A removable oil tank is carried by a flat handle that is simply its cover, extended aft. Alone, this sheet would fold. One brace on each side of the grip must stiffen it. The datum is the aft edge of the tank's rim, at the cover's underside.

- The handle is 3 mm polypropylene. It reaches 70 mm aft and is 140 mm wide, with a grip opening 90 mm wide from 23 to 47 mm aft. That leaves a 25 mm strip on each side.
- The tank is polypropylene, 41 mm deep. Its 1.5 mm thick rim lies under the cover and is 8 mm wide. From the rim's inner edge the aft wall goes down, leaning 5 degrees forward.
- Tank with 1.5 kg of oil: 2 kg in all, centred 156 mm forward of the datum, held level by the handle alone.
- Fingers must fit through the grip.
- 10 a year.

The hand holds the bar behind the grip opening. At the strips' aft ends 2 kg then acts 203 mm away: 4 N m. The two 25 mm strips of 3 mm sheet have a modulus of only 75 mm³, so they would see 53 MPa, more than polypropylene bears.

A tapered web under each strip cures this. It is 29 mm deep at the tank's wall and 6 mm at its tip, which ends 60 mm aft, 10 mm short of the handle's edge. At the strips' aft ends it is still 10 mm deep. Web and strip together then bring the stress down to about 15 MPa.

The webs don't help the bar that the hand holds. It is 23 mm wide and 3 mm thick, and the 4 N m twists it with 2 N m at each end: alone, it would see about 32 MPa of shear, where polypropylene yields near 20. The cover's designer is therefore asked for a second 3 mm strip, 23 mm wide, under the bar across the 113 mm from web to web. Its long edges are bevelled, so that it can be welded all round and the grip stays as wide. At 6 mm thick the bar sees about 9 MPa. The webs suit this strip: where its ends meet them they are 6 to 10 mm deep, which leaves at least 3 mm below it for the weld.

The front edge follows the wall's 5 degrees, and a step clears the rim. Gaps of 0.15 mm there leave room for fitting and for the weld.

It is laser-cut from 3 mm polypropylene, so that it can be hot-air welded to both cover and wall.

The model, in build123d:

```python
"""Tank gusset. Braces the handle against the aft wall. Drawn flat, x forward of the rim's edge and y up from the tank's underside; the cover's underside lies at y = 41"""

import math
from build123d import *

SEAM = 0.15
TANK = (312, 288, 41)
TANK_WALL = 1.5
TANK_RIM = 8
TANK_DRAFT = 5
COVER_T = 3
HANDLE = (70, 140)
GUSSET_DEPTHS = (6, 29)


def outline(points, mode=Mode.ADD):
    """A polygon in the open sketch, whichever way round its corners are listed."""
    points = [tuple(p)[:2] for p in points]
    area = sum(a[0] * b[1] - b[0] * a[1] for a, b in zip(points, points[1:] + points[:1]))
    Polygon(*(points if area > 0 else points[::-1]), align=None, mode=mode)


def tank_inset(z):
    """From the rim's edge in to the wall's outside."""
    return TANK_RIM + (TANK[2] - z) * math.tan(math.radians(TANK_DRAFT))


top, tip, under_rim, heel = TANK[2], 10 - HANDLE[0], TANK[2] - TANK_WALL - SEAM, TANK[2] - GUSSET_DEPTHS[1]
with BuildPart() as part:
    with BuildSketch():
        outline([(tip, top), (-SEAM, top), (-SEAM, under_rim), *[(tank_inset(z) - SEAM, z) for z in (under_rim, heel)], (tip, top - GUSSET_DEPTHS[0])])
    extrude(amount=COVER_T)

result = part.part
```
